A model submarine has one upright fin above its tail and the same one below. Each steadies the boat and holds one end of the rudder. That makes 240 a year.

Datum: where the rudder's upright axis crosses the propeller shaft. The tail cone's outside is an arc of 115.9 mm radius, tangent to the 110 mm hull 112 mm ahead. It has a slot 3.2 mm wide from 33.9 to 48.1 mm ahead, which ends 15 mm from the shaft.

The rudder's blade starts 6 mm ahead of its axis. Its ring is 47 mm across and reaches 11 mm ahead. The pivot is a 3 mm pin from 56.7 to 60.5 mm out, and the blade is cut away there to 6.6 mm round it. The rudder's side force is about 6 N at most, shared by both fins. The bench is 63 mm below the shaft.

Sintered nylon, printed lying flat, gives a thin plate with a thick lug and a curved foot in one piece.

The plate is 3 mm thick. Its foot follows the cone, and a 14 mm tab fills the slot down to 15 mm from the shaft. With 3 N at the pivot, about 28 mm above the tab's middle at the cone's skin, the bending stress is 84/(14 x 3²/6) = 4 MPa; even with twist, nylon stands far more.

The leading edge sweeps back and is rounded. The trailing edge is 0.7 mm ahead of the rudder's blade, and still clears the corners of that 3 mm blade by 0.5 mm as they swing past. The lower edge passes 1 mm outside the ring.

The lug is 12 mm across and 4 mm thick, so the blade's cut-out turns freely round it. Its plain 3.3 mm hole allows for the scatter of a print. Its outer face is 61 mm from the shaft, so the lower fin stays 2 mm off the bench.

CAD program (build123d, mm):

```python
"""Fin, as it stands above the tail. The origin is on the propeller shaft's axis, 112 mm ahead of the rudder's axis; x runs forward and z up."""

from math import sqrt
from build123d import *

GLUE = 0.1  # bond line
PRINT_PLAY = 0.3  # on the diameter of a printed hole that something runs in or is lined up in
HULL_D = 110
HULL_R = HULL_D / 2
CONE_L = 95
CONE_TIP_R = 5.5
CONE_ARC = (CONE_L**2 + (HULL_R - CONE_TIP_R) ** 2) / (2 * (HULL_R - CONE_TIP_R))  # the ogive is tangent to the hull
FIN_T, FIN_Z, FIN_ROOT_Z = 3, 60.5, 24.5
FIN_LEAD_X = (-62, -80)
FIN_TAB_X = (-78, -64)
RUDDER_X = -112
RUDDER_NOSE = 6
LUG_D, LUG_T = 12, 4
PIVOT_D = 3
BOTTOM = (Align.CENTER, Align.CENTER, Align.MIN)


def cone_radius(x):
    return HULL_R - CONE_ARC + sqrt(CONE_ARC**2 - x**2)


def ogive(inset=0.0, length=CONE_L):
    """Half the tail cone's outline, in x and y."""
    with BuildSketch() as outline:
        with Locations((0, HULL_R - CONE_ARC)):
            Circle(CONE_ARC - inset)
        Rectangle(length, HULL_D, align=(Align.MAX, Align.MIN), mode=Mode.INTERSECT)
    return outline.sketch


trailing = RUDDER_X + RUDDER_NOSE + 0.7
with BuildPart() as fin:
    with BuildSketch(Plane.XZ) as outline:
        Polygon((trailing, FIN_ROOT_Z), (FIN_LEAD_X[0], FIN_ROOT_Z), (FIN_LEAD_X[0], cone_radius(FIN_LEAD_X[0]) - 2), (FIN_LEAD_X[1], FIN_Z), (trailing, FIN_Z),
                align=None)
        fillet(outline.vertices().group_by(Axis.Y)[-1].sort_by(Axis.X)[-1], 18)
    extrude(amount=FIN_T / 2, both=True)
    fillet([edge for edge in fin.edges().filter_by(Plane.XZ) if edge.center().Z > 40 and edge.center().X > trailing + 1], 1)
    revolve(ogive(-GLUE / 2), Axis.X, mode=Mode.SUBTRACT)
    with Locations((sum(FIN_TAB_X) / 2, 0, 15)):  # tab
        Box(FIN_TAB_X[1] - FIN_TAB_X[0], FIN_T, cone_radius(FIN_TAB_X[1]) - 14.5, align=BOTTOM)
    with BuildSketch(Plane.XY.offset(FIN_Z + 0.5)):  # the rudder hangs in this lug
        with Locations((RUDDER_X, 0)):
            Circle(LUG_D / 2)
            Polygon((3, -5.1), (10, -0.5), (10, 0.5), (3, 5.1), align=None)
            Circle((PIVOT_D + PRINT_PLAY) / 2, mode=Mode.SUBTRACT)
    extrude(amount=-LUG_T)

result = fin.part
```
